Once a wafer has been levelled against a mask, three upright pins under its chuck must be locked. A central piston with a cone moves down and drives three of these parts outward, each against one pin.

Positions count from the piston's axis and the underside of the aluminium block that houses everything.

- Guide: a radial 6.00 mm hole, its axis 5 mm up, running from radius 20.5 mm to the pin.
- Cone, with the brake on: radius 13 mm at 5 mm up, widening upward at 22° to the axis. Stainless steel, greased. With the brake off, the piston stands 1 mm higher.
- Pin: 8 mm, hardened to 50 HRC and ground, its near side at radius 46 mm. It must not be dented, as it has to slide freely once released.
- Force: the cone presses each part outward with 364 N and down with 191 N.
- It goes in from outside, before the pins.
- Clean room. 36 a year.

This is a short plunger that turns the piston's stroke into a grip on the pin. It is turned from phosphor bronze, which slides well on the greased steel cone and is softer than the pin, so any marks appear on the shoe.

The body is ground to 5.96 mm, leaving 0.04 mm in the hole: free to slide, with little tilt. On its axis it is 33 mm long, from the cone at 13 mm to the pin at 46 mm. The outer end is square. The inner end is bevelled at 22°, so it touches the cone along a line across the whole shoe; a square end would touch only at its edge.

The shoe is round, so only the cone keeps the bevel facing it. It goes in with its longer side down. With the brake off, the cone draws back 1 × tan 22° = 0.4 mm, which lets the shoe turn by up to about 30°. The next stroke turns it most of the way back, and the soft bronze edge beds in over the rest.

The inner end stands 7.5 mm out of its guide. There the downward push gives 191 × 7.5 / 20.8 mm³ = 69 N/mm² in bending, and the thrust adds 364 / 27.9 mm² = 13 N/mm². Phosphor bronze carries that easily.

The part in CadQuery (millimetres):

```python
"""Brake shoe, drawn along z.

The origin is on the shoe's axis where it meets the cone: 13 mm from the
piston's axis and 5 mm above the block's underside. z points outward to the
pin, and x points down.
"""

import cadquery as cq

PIN_R = 50
PIN_D = 8
CONE_R = 13
CONE_ANGLE = 22
SHOE_D = 6

bevel = (
    cq.Workplane("XY", origin=(0, 0, -SHOE_D))
    .box(2 * SHOE_D, 2 * SHOE_D, SHOE_D, centered=(True, True, False))
    .rotate((0, 0, 0), (0, 1, 0), CONE_ANGLE)
)

shoe = (
    cq.Workplane("XY", origin=(0, 0, -2))
    .circle((SHOE_D - 0.04) / 2)
    .extrude(PIN_R - PIN_D / 2 - CONE_R + 2)
    .cut(bevel)  # the bevel lies along the piston's cone
)

result = shoe
```
